Three of these hold a thin radiation shield 8 mm below the uncooled steel lid of a vacuum melting furnace, and should pass as little heat to the lid as they can. Each stands round an M4 screw that enters the lid's underside 95 mm from its centre, and bears on a 1 mm sheet whose 5.5 mm hole may shift 0.75 mm off the screw's axis as the hot sheet grows. The screws' heads carry the sheet's weight, about 3 N in all, and are drawn up only lightly, in vacuum and under radiation from a melt at up to 1,600 °C; the yearly need is 120.

Heat and a sliding sheet decide this small part, since its load is next to nothing. I turn it from 304 bar, drill it 4.5 mm for the screw and part it off at the 8 mm that the shield's gap asks for.

Stainless steel conducts poorly, about 16 W/(m·K). With 63 mm² of section, one spacer passes 16 × 63e-6 / 0.008 = 0.13 W per kelvin. Aluminium would pass about ten times as much, and would soften near the melt.

The outside diameter is 10 mm. When the sheet has shifted fully, the edge of its hole lies 2.75 + 0.75 = 3.5 mm from the screw's axis. The spacer's flat face reaches 4.7 mm, inside a 0.3 mm chamfer, so the sheet still has a seat all round. The chamfers also keep a burr from catching the sheet as it slides.

The part in CadQuery (millimetres):

```python
"""Shield spacer."""

import cadquery as cq

CLEAR = {3: 3.4, 4: 4.5, 5: 5.5, 6: 6.6, 8: 9}
SHIELD_GAP = 8


def disc(d, z0, z1, edge=0.5, bore=0):
    """A turned round with both outer edges chamfered."""
    body = (
        cq.Workplane("XY", origin=(0, 0, z0))
        .circle(d / 2)
        .extrude(z1 - z0)
        .faces("<Z or >Z")
        .edges()
        .chamfer(edge)
    )
    if bore:
        body = body.faces(">Z").workplane(origin=(0, 0, z1)).hole(bore)
    return body


result = disc(10, 0, SHIELD_GAP, 0.3, CLEAR[4])
```
